Under a drone's front arm a cover closes the wire channel, holds a lamp and stands on the ground. Datum: the arm's hinge axis, x toward the motor, y toward the nose, z from the ground; mm.

- Arm: bar 8.2 wide, ending in a cup 24.5 across at x 93. Between the bar's drafted walls 5.7 is free at the first screw's boss and 5.5 at the second's. Its lower edge rises from z 18.6 at x 10 to 32.6 at x 76, then drops to 21.2 from x 82.5. The body needs everything short of x 16.
- Screws, 1.7: (26, 0.6), (62, 0.6), (100.9, −0.4); arm bosses end at z 24.4, 32 and 24.4.
- Lamp at (93, −0.4): lens 5.4 across with a 7.3 flange; its 0.8 board lies at z 23.6 under the last boss.
- Antenna: 2.8 × 0.6 × 17, upright, clear of the motor.
- Rubber pad: 6 × 4.2, top at z 1.5.
- Landing: 15 N upward.
- Propeller wash must get out below the motor.
- Yearly: 50,000.

Antenna and foot both want to be low and away from the motor, so one hollow leg serves both. It stands at (91.5, 7.3) and tapers from 10 × 6 mm at the cup to the pad's 6 × 4.2. With 1 mm walls it has about 14 mm² at the foot, so 15 N makes only 1 MPa. PC-ABS takes knocks and lets the radio signal through.

The rest is a 1.2 mm skin that follows the arm's lower edge. Three bosses rise inside to meet the arm's, with the screw heads sunk from below. The two in the bar are 4.5 across and 0.6 off the middle. Left fully round they would reach y 2.85, where the wall's inside stands at 2.83 and 2.74, an overlap of 0.02 and 0.11 mm. So each is cut flat on that side, 0.1 mm short of the wall. Beside the screw's head this leaves 0.39 and 0.3 mm of plastic instead of 0.5, on a patch only 1.2 mm high; the screw's clamp passes it by, straight from the head into the arm's boss. The boss at the cup ends 0.8 mm lower, so its screw clamps the lamp board as well and the board traps the lens.

Two slots, 12 and 7 mm long, let the wash out on the side away from the leg.

The whole piece draws vertically, leg included, so the mould needs no slide.

The model, in FreeCAD:

```python
"""Front left cover."""

import math
import FreeCAD as App
import Part
from FreeCAD import Vector

WALL = 1.2
BOSS_DRAFT = 0.6  # on bosses, ribs and bores
SMALL_HOLE = 1.9
SMALL_SEAT = 3.5
PAD_LENGTH = 6
PAD_WIDTH = 4.2
PAD_THICK = 1.5

ARM_LENGTH = 93  # from the pin to the motor
ARM_HALF = 4.1  # half its width
ARM_RIM = ((-20, 18.6), (10, 18.6), (76, 32.6), (82.5, 21.2), (120, 21.2))  # its lower edge, on which the cover lies
ARM_COVER = 16  # where its cover begins, clear of the body
ARM_SCREWS = (26, 62)  # of the cover, along the bar
ARM_SOLE = ARM_RIM[-1][1]
ARM_DRAFT = 0.7
ARM_FLARE = 8
RIM_ROUND = 4
CUP_R = 12.25
COVER_SCREW_SIDE, COVER_BOSS, CUP_SCREW = -0.6, 2.4, 7.9
BOSS_GAP = 0.1  # between the cover's bosses and the inside of the arm's wall
COVER_VENTS = ((5.4, 12), (8.1, 7))
VENT_WIDTH = 1.4
LEG_AT, LEG_LENGTH, LEG_WIDTH = (-1.5, -7.3), 10, 6  # from the motor's axis; its size at the top
LAMP_LIFT = 2.4
LAMP_THICK = 0.8
LAMP_Y = 0.4
LENS_D = 5.4


def tan(degrees):
    return math.tan(math.radians(degrees))


def height(profile, along):
    """The height of a profile of straight runs."""
    (a, low), (b, high) = next((run for run in zip(profile, profile[1:]) if along <= run[1][0]), profile[-2:])
    return low + (high - low) * (min(along, b) - a) / (b - a)


def shifted(points, by):
    """A run of points, moved to its left."""
    ways = [(Vector(*b) - Vector(*a)).normalize() for a, b in zip(points, points[1:])]
    lefts = [Vector(-way.y, way.x, 0) for way in ways]
    moves = [(a + b) * (by / (1 + a.dot(b))) for a, b in zip([lefts[0], *lefts], [*lefts, lefts[-1]])]
    return [(x + move.x, y + move.y) for (x, y), move in zip(points, moves)]


def post(d, x, y, root, tip):
    """A drafted boss, or the hole that a core pin leaves: d across at the height tip, wider toward the height root."""
    return Part.makeCone(d / 2 + (tip - root) * tan(BOSS_DRAFT), d / 2, tip - root, Vector(x, y, root))


def rounded_rectangle(x, y, z, length, width, r):
    """A wire round the centre x, y at the height z, with corner radius r."""
    u, v = length / 2 - r, width / 2 - r
    arcs = [Part.makeCircle(r, Vector(x + dx, y + dy, z), Vector(0, 0, 1), start, start + 90)
            for dx, dy, start in ((u, v, 0), (-u, v, 90), (-u, -v, 180), (u, -v, 270))]
    edges = []
    for arc, following in zip(arcs, arcs[1:] + arcs[:1]):
        edges += [arc, Part.makeLine(arc.Vertexes[-1].Point, following.Vertexes[0].Point)]
    return Part.Wire(edges)


def arm_outline(inset, z):
    """The outline of the bar, the flares and the cup at one height."""
    grown = (ARM_RIM[0][1] - z) * tan(ARM_DRAFT) - inset
    half = ARM_HALF + grown
    cup = CUP_R + grown
    flare = ARM_FLARE + 8 * tan(ARM_DRAFT) - grown
    # the flare touches the bar's side and the cup
    rise = half + flare
    run = math.sqrt((cup + flare) ** 2 - rise ** 2)
    bar_end = ARM_LENGTH - run
    to_cup = Vector(run, -rise, 0).normalize()
    middle = Vector(bar_end, rise, z) + (to_cup + Vector(0, -1, 0)).normalize() * flare
    touch = Vector(bar_end, rise, z) + to_cup * flare

    def across(p):
        return Vector(p.x, -p.y, p.z)

    start, end = Vector(0, half, z), Vector(bar_end, half, z)
    curves = [
        Part.LineSegment(across(start), across(end)),
        Part.Arc(across(end), across(middle), across(touch)),
        Part.Arc(across(touch), Vector(ARM_LENGTH + cup, 0, z), touch),
        Part.Arc(touch, middle, end),
        Part.LineSegment(end, start),
        Part.LineSegment(start, across(start)),
    ]
    return Part.Wire([curve.toShape() for curve in curves])


def arm_plan(inset):
    """The bar and the cup with the flares between them, drafted upward."""
    low = ARM_RIM[0][1] - 8
    return Part.makeLoft([arm_outline(inset, low), arm_outline(inset, low + 36)], True, True)


def under_arm(drop=0):
    """All that lies below the arm's rim, or further down by drop."""
    run = [Vector(x, -30, z) for x, z in shifted(ARM_RIM, -drop)]
    edges = []
    start = run[0]
    for before, corner, after in zip(run, run[1:], run[2:]):
        back = (before - corner).normalize()
        onward = (after - corner).normalize()
        half = back.getAngle(onward) / 2
        reach = RIM_ROUND / math.tan(half)
        first, last = corner + back * reach, corner + onward * reach
        middle = corner + (back + onward).normalize() * (RIM_ROUND / math.sin(half) - RIM_ROUND)
        edges += [Part.makeLine(start, first), Part.Arc(first, middle, last).toShape()]
        start = last
    edges += Part.makePolygon([start, run[-1], Vector(run[-1].x, -30, -10), Vector(run[0].x, -30, -10), run[0]]).Edges
    return Part.Face(Part.Wire(edges)).extrude(Vector(0, 60, 0))


def cover_screws():
    """Each screw of an arm's cover: along, across, and the height at which the arm's boss ends."""
    along_bar = [(along, COVER_SCREW_SIDE, round(height(ARM_RIM, along) + COVER_BOSS, 1)) for along in ARM_SCREWS]
    return [*along_bar, (ARM_LENGTH + CUP_SCREW, LAMP_Y, ARM_SOLE + LAMP_LIFT + LAMP_THICK)]


def leg(inset):
    """The hollow leg under a front motor; it hides an antenna."""
    x, y = ARM_LENGTH + LEG_AT[0], LEG_AT[1]
    sections = [
        rounded_rectangle(x, y, z + inset, length - 2 * inset, width - 2 * inset, width / 2 - 0.2 - inset)
        for z, length, width in ((ARM_SOLE - 0.6, LEG_LENGTH, LEG_WIDTH), (PAD_THICK, PAD_LENGTH, PAD_WIDTH))
    ]
    return Part.makeLoft(sections, True, True)


def arm_cover():
    """Closes a right arm from below"""
    cover = arm_plan(0).cut(Part.makeBox(ARM_COVER + 1, 20, 60, Vector(-1, -10, 0)))
    cover = cover.common(under_arm())

    inside = arm_plan(WALL + BOSS_GAP)
    bosses = []
    holes = []
    for along, across, z in cover_screws():
        in_cup = along > ARM_LENGTH
        tip = z - (LAMP_THICK if in_cup else 0)
        boss = post(SMALL_SEAT + (1.8 if in_cup else 1), along, across, z - 6, tip)
        bosses.append(boss.common(inside))  # cuts the bar's bosses flat beside the arm's wall
        # the counterbore and the hole of the screw
        seat = tip - WALL
        holes.append(post(SMALL_SEAT, along, across, seat - 5, seat))
        holes.append(Part.makeCylinder(SMALL_HOLE / 2, 60, Vector(along, across, 0)))

    holes.append(Part.makeCylinder((LENS_D + 0.2) / 2, 3, Vector(ARM_LENGTH, LAMP_Y, ARM_SOLE - 2)))
    for across, length in COVER_VENTS:
        vent = rounded_rectangle(ARM_LENGTH - 1, across, ARM_SOLE - 2, length, VENT_WIDTH, 0.6)
        holes.append(Part.Face(vent).extrude(Vector(0, 0, 3)))

    cover = cover.multiFuse(bosses).removeSplitter()
    cover = cover.cut(under_arm(WALL))
    for hole in holes:
        cover = cover.cut(hole)
    return cover.fuse(leg(0)).removeSplitter().cut(leg(1))


piece = arm_cover()

result = piece.mirror(Vector(0, 0, 0), Vector(0, 1, 0))
Part.show(result)
```
